A drone's arm is a 35 mm tube with a 1.5 mm wall, held midway between two plates 48 mm apart. This piece grips it from one side and joins it to the nearer plate; a second one does the same from the other side.

Datum: the point on the tube's axis 108 mm from the hub's centre.

- The plate's M4 screws come in at ±22 mm along the tube and ±23.5 mm across it, and reach 10 mm past the plate.
- The tube has a 5.3 mm hole at the datum, top and bottom, to locate it.
- The arm bends upwards with up to 104 N m and must neither slide nor turn.
- The tube ends 30 mm towards the hub; outwards there is room for 42 mm.
- Outdoor use, near spray.
- 12,000 a year, half for above the tube and half for below.

At 12,000 a year a die pays for itself, the more so if one shape serves above and below. I therefore give each half one tapped ear and one plain ear. Turned over, each plain ear meets the other half's tapped one, and two M4 bolts close the clamp.

The halves stop 0.4 mm short of the tube's axis, so the bolts squeeze the tube and the halves never meet. At 2.4 N m a bolt pulls about 3 kN (2.4 / (0.2 x 4 mm)). The ear's bolt stands 4.5 mm outside the shell; with an ear 12 mm wide and 8.5 mm high that bends it at 93 MPa. 

The shell is 56 mm long and 2.5 mm thick. Four tapped posts rise to the plate, joined in pairs by 4 mm cross walls. A cast 5 mm peg enters the tube's hole and sets its place and angle. A380 casts such walls well, and paint protects it.

The model, in CadQuery:

```python
"""Arm saddle. Half of an arm's root clamp; its tapped ear faces the other half's cored one, and a plate is screwed to its posts"""

from math import radians, tan
import cadquery as cq

CLEAR = {2.5: 2.9, 3: 3.4, 4: 4.5, 5: 5.5}  # clearance holes
CAST_OUT, CAST_IN = 1.5, 3  # draft of die castings, outside and inside
SPLIT = 0.4  # each half of a clamp stands this far off the tube's axis
PLATE_GAP = 48
SADDLE_L = 56
SADDLE_WALL = 2.5
SADDLE_POST = 9.6
SADDLE_TAP = 10.5
SADDLE_BOLTS = [(x, y) for x in (-22, 22) for y in (-23.5, 23.5)]
SADDLE_EAR_Y, SADDLE_EAR_W, SADDLE_EAR_H, SADDLE_EAR_ROUND = 24.5, 12, 8.5, 3  # the ears for the clamping screws, and their blend into the shell
PEG_D = 5
PEG_H = 2.5
ARM_D = 35


def slope(height, angle):
    return height * tan(radians(angle))


def holes(d, places, z0, z1):
    return cq.Workplane(origin=(0, 0, z0)).pushPoints(places).circle(d / 2).extrude(z1 - z0)


def posts(d, places, z0, z1, draft):
    """Cones of diameter d at z0 that narrow toward z1 by the draft."""
    h = abs(z1 - z0)
    cone = cq.Solid.makeCone(d / 2, d / 2 - slope(h, draft), h, cq.Vector(0, 0, 0), cq.Vector(0, 0, z1 - z0))
    return cq.Workplane(origin=(0, 0, z0)).pushPoints(places).eachpoint(lambda loc: cone.moved(loc), True)


def block(size, at, z0, z1, draft=0, corner=0):
    """A block of that size at z0, which narrows toward z1 by the draft."""

    def section(off):
        sketch = cq.Sketch().rect(size[0] - 2 * off, size[1] - 2 * off)
        return sketch.vertices().fillet(corner - off) if corner else sketch

    top_section = section(slope(z1 - z0, draft)).moved(cq.Location(cq.Vector(0, 0, z1 - z0)))
    return cq.Workplane(origin=(*at, z0)).placeSketch(section(0), top_section).loft(ruled=True)


def half_round(d, length, draft):
    """Half of a round bar along X on one side of a clamp's split; its ends are drafted."""
    bar = cq.Workplane("YZ").circle(d / 2).extrude(length / 2 + 2, both=True)
    return bar.intersect(block((length, 2 * d), (0, 0), SPLIT, d, draft))


top, (bolt_x, bolt_y) = PLATE_GAP / 2, SADDLE_BOLTS[-1]
shell_r = ARM_D / 2 + SADDLE_WALL

part = half_round(2 * shell_r, SADDLE_L, CAST_OUT)
part = part.union(block((2 * bolt_x, 2 * bolt_y + 4), (0, 0), SPLIT, SPLIT + SADDLE_WALL, CAST_OUT))
for x in (-bolt_x, bolt_x):
    part = part.union(block((4, 2 * bolt_y), (x, 0), SPLIT, top, CAST_OUT))
part = part.union(posts(SADDLE_POST, SADDLE_BOLTS, SPLIT, top, CAST_OUT))
for x, y in SADDLE_BOLTS:
    part = part.union(block((SADDLE_POST - 1, 8), (x, y * 0.8), SPLIT, top / 2, CAST_OUT))  # blends the posts into the shell

for side in (-1, 1):
    part = part.union(block((SADDLE_EAR_W, 14), (0, side * (SADDLE_EAR_Y - 2.5)), SPLIT, SPLIT + SADDLE_EAR_H, CAST_OUT, 2))
    # the ear's seam with the shell, above the flange
    seam = cq.selectors.BoxSelector(
        (-SADDLE_EAR_W / 2 - 0.5, side * (shell_r - 2.6), SPLIT + SADDLE_WALL - 0.4),
        (SADDLE_EAR_W / 2 + 0.5, side * (shell_r + 0.3), SPLIT + SADDLE_EAR_H + 0.4),
        boundingbox=True,
    )
    part = part.edges(seam).fillet(SADDLE_EAR_ROUND)

part = part.cut(cq.Workplane("YZ").circle(ARM_D / 2).extrude(SADDLE_L, both=True))
part = part.union(posts(PEG_D, [(0, 0)], ARM_D / 2 + 0.5, ARM_D / 2 - PEG_H, CAST_IN))
part = part.cut(posts(CLEAR[4], [(0, -SADDLE_EAR_Y)], SPLIT + SADDLE_EAR_H, SPLIT, -CAST_IN))
part = part.cut(posts(5.5, SADDLE_BOLTS, SPLIT, top - SADDLE_TAP - 1, CAST_IN))
part = part.cut(holes(4, [(0, SADDLE_EAR_Y)], SPLIT, SPLIT + SADDLE_EAR_H))
part = part.cut(holes(4, SADDLE_BOLTS, SPLIT, top))

result = part
```
